A steered leg of a slope mower needs a back wall that joins its swivel head to the wheel axle and closes one side of a greased chain case. With the axle centre as datum, the head's 90 mm square face is centred 272 mm above, with a 20 mm shaft in a 42 mm bearing, a sprocket on that shaft whose 33 mm boss turns inside this plate, four M8 bolts at (±30, ±28) and two 6 mm dowels at (±34, 0) from that shaft; the axle housing has four M8 bolts on a 72 mm circle at 45° and must shift from 1 mm up to 4 mm down, with a 46 mm hub boss turning just beyond its end face, inside this plate. A 3 mm wall of S355, 35 mm deep, 190 mm wide at the axle and reaching 316 mm above it, stands on the plate, with 12 mm screw lugs outside it at (0, −101), (±96.7, 98.3) and (±71, 244). On a bank the tyre takes 1.1 kN sideways at the ground, 203 mm below the axle, and 1.3 kN upright; the tyre's middle is 96 mm from the plate's near face.

Sideways load at the ground bends this plate hardest just under the head, 430 mm up: 1.1 kN × 430 mm is 473 Nm before the wheel's weight adds its share. Flat sheet can't take that alone, so the plate works as the flange of a channel, with the two sides of the case wall welded to it as webs. The wheel's share is 1.3 kN × 103 mm, or 134 Nm, so the channel sees 607 Nm: about 230 MPa at the wall's free edge, against a yield of 355 MPa. I choose 5 mm S355, laser-cut.

The outline follows the outside of the wall and swells round each lug, so that wall and lugs can be welded straight on to it.

At the axle, the 49 mm opening and four 9 mm holes are all stretched by 5 mm. The whole housing then slides to tension the chain, with no separate tensioner. At the top, two 6.1 mm holes fit the head's dowels, which locate the leg; the four bolt holes are 9 mm and only clamp. A laser holds a hole only to about 0.1 mm, so the two dowel holes are cut at 5 mm and drilled out to 6.1 mm in a jig once the wall is welded on. A 38 mm hole lets the shaft and the 33 mm sprocket boss through but covers the edge of its 42 mm bearing.

The model, in FreeCAD:

```python
"""Leg plate."""

import math
import FreeCAD as App
import Part
from FreeCAD import Vector


def polar(r, angle):
    return r * math.cos(math.radians(angle)), r * math.sin(math.radians(angle))


def ring(across, count, first=0):
    return [polar(across / 2, first + 360 * k / count) for k in range(count)]


def corners(x, y):
    return [(-x, -y), (x, -y), (x, y), (-x, y)]


def shifted(at, spots):
    return [(at[0] + x, at[1] + y) for x, y in spots]


def bent(steps, at=Vector(0, 0, 0), heading=0):
    """The edges of a line that leaves a point: a number is a straight, (angle, radius) a bend to the left."""
    edges = []
    for step in steps:
        if isinstance(step, tuple):
            angle, radius = step
            side = math.copysign(90, angle)
            centre = at + Vector(*polar(radius, heading + side))
            middle, end = [centre + Vector(*polar(radius, heading - side + angle * k)) for k in (0.5, 1)]
            edges.append(Part.Arc(at, middle, end).toShape())
            heading += angle
        else:
            end = at + Vector(*polar(step, heading))
            edges.append(Part.LineSegment(at, end).toShape())
        at = end
    return edges


TYRE_R = 203
CROSS_Z = 475
HEAD_BOLTS = corners(30, 28)
HEAD_DOWELS = ring(68, 2)
DOWEL_D = 6
AXLE_PCD = 72
HUB_BOSS = 46
AXLE_SLIDE = (-1, 4)  # the axle housing slides down in slots of the leg plate to tension the chain
CASE_R = 95
CASE_T = 5
BAND_T = 3
LUG_D = 12
CASE_FLANK, CASE_LEAN, CASE_CORNER, CASE_LAND = 935, 18, 14.5, 8
BAND_R = CASE_R - BAND_T / 2
# the outside of the band; the origin is on the axle
CASE_SIDE = [CASE_LAND, (CASE_LEAN, CASE_FLANK + BAND_T / 2), CASE_LAND, (90 - CASE_LEAN, CASE_CORNER + BAND_T / 2)]
CASE_INSET = bent(CASE_SIDE)[-1].Vertexes[-1].Y
CASE_PATH = [*CASE_SIDE, 2 * (CASE_R - CASE_INSET), *reversed(CASE_SIDE), (180, CASE_R)]


def lug_spots():
    """Five screw lugs stand outside the band: two on each flank, one at the foot."""
    flank = []
    for a in (5.5, 14.5):
        x, y = polar(CASE_FLANK + BAND_T / 2 + LUG_D / 2, a)
        flank.append((BAND_R - CASE_FLANK + x, CASE_LAND + y))
    return [(0, -CASE_R - LUG_D / 2), *[(s * x, y) for x, y in flank for s in (-1, 1)]]


LUGS = lug_spots()


def prism(edges):
    return Part.Face(Part.Wire(edges)).extrude(Vector(0, 0, CASE_T))


def slot(x, y, d):
    """A slot for a hole at x, y that slides down."""
    length = AXLE_SLIDE[1] - AXLE_SLIDE[0]
    start = Vector(x + d / 2, y - AXLE_SLIDE[1], 0)
    return prism(bent([length, (180, d / 2), length, (180, d / 2)], start, 90))


CROSS_ON_PLATE = (0, CROSS_Z - TYRE_R)

plate = prism(bent(CASE_PATH, Vector(CASE_R, 0, 0), 90))
plate = plate.multiFuse([Part.makeCylinder(LUG_D / 2 + 1, CASE_T, Vector(x, y, 0)) for x, y in LUGS]).removeSplitter()

tools = []
for spots, d in (([(0, 0)], HUB_BOSS + 3), (ring(AXLE_PCD, 4, 45), 9)):
    tools += [slot(x, y, d) for x, y in spots]
for spots, d in (([(0, 0)], 38), (HEAD_BOLTS, 9), (HEAD_DOWELS, DOWEL_D + 0.1)):
    tools += [Part.makeCylinder(d / 2, CASE_T, Vector(x, y, 0)) for x, y in shifted(CROSS_ON_PLATE, spots)]
plate = plate.cut(tools)

result = plate.removeSplitter()
Part.show(result)
```
